On a glider's battery beam a cable chain lies on its side and follows the sliding battery. Its standing run needs a support between two brackets.

All heights and offsets are from the beam's axis. The brackets' top faces are 58 mm up, each bracket is 10 mm thick, and their outer faces are 544 mm apart. Each has an M4 thread in the middle of its top, 26 mm to port. The chain is 10 mm wide and 15 mm high; its standing run is centred 38 mm to port, and it loops over towards starboard. The battery passes below, up to 57 mm high.

Chain and leads weigh up to 5 N. The whole beam rolls 90° either way, so the chain must not slide off to port. Twelve a year, in a dry hull.

The underside has only 1 mm over the battery, so sag decides the section. A flat strip, 25 x 2 mm, would sag by 8 to 9 mm under 5 N over this span. The same strip with an upstand, a 25 x 15 x 2 mm angle, sags 0.16 mm, counting that an angle bends askew, and all of its stiffening lies above.

The upstand is also the fence. It stands on the port side, 0.5 mm from the chain, and carries it when the beam rolls that way. The starboard side stays open, because the chain loops over there.

This is a standard aluminium section, sawn to 544 mm so that it rests on the full thickness of both brackets. Two 4.5 mm holes, 5 mm from the ends, take the M4 screws. In a dry hull it needs no finish.

CAD program (OpenSCAD, mm):

```openscad
// Chain trough. x runs aft from its fore end, y to starboard from the upstand's outer face, z up from the underside.
//
// The origin lies 45.5 to port of the beam's axis and 58 above it.

$fn = 96;
eps = 0.01;

// the battery's travel each way, its overrun to the stops, and the middle of its travel; this and the stations below run forward from the middle of the wing root
PITCH_RANGE = 100;
OVERRUN = 2;
BATTERY_X = 125;
PITCH_STOP = PITCH_RANGE + OVERRUN;
BRACKET_T = 10;
POST_L = 10;
CHAIN = [10, 15];
CHAIN_R = 38;
CHAIN_SCREWS = [26, -14];
TROUGH = [25, 15, 2];  // an angle under the chain's standing run
TROUGH_PLAY = 0.5;
TROUGH_Y = CHAIN_R + CHAIN[0] / 2 + TROUGH_PLAY + TROUGH[2];
PACK_L = 290;
POCKET_DEEP = 7;
PLATE_T = 12;
BATTERY_L = PACK_L + 2 * (PLATE_T - POCKET_DEEP);
BATTERY_AFT = BATTERY_X - BATTERY_L / 2;
BATTERY_FORE = BATTERY_X + BATTERY_L / 2;
AFT_BRACKET = BATTERY_AFT - PITCH_STOP - POST_L - BRACKET_T;
FORE_BRACKET = BATTERY_FORE + PITCH_STOP + POST_L;
TROUGH_L = FORE_BRACKET + BRACKET_T - AFT_BRACKET;
CLEAR_4 = 4.5;

width = TROUGH[0];
height = TROUGH[1];
wall = TROUGH[2];

// Cutter for a through hole, down from the face at z = 0
module bore(d, depth) {
    translate([0, 0, -depth - eps])
        cylinder(d = d, h = depth + 2 * eps);
}

module trough() {
    difference() {
        rotate([90, 0, 90])
            linear_extrude(height = TROUGH_L)
                polygon([[0, 0], [width, 0], [width, wall], [wall, wall], [wall, height], [0, height]]);
        for (x = [BRACKET_T / 2, TROUGH_L - BRACKET_T / 2])
            translate([x, TROUGH_Y - CHAIN_SCREWS[0], wall])
                bore(CLEAR_4, wall);
    }
}

trough();
```
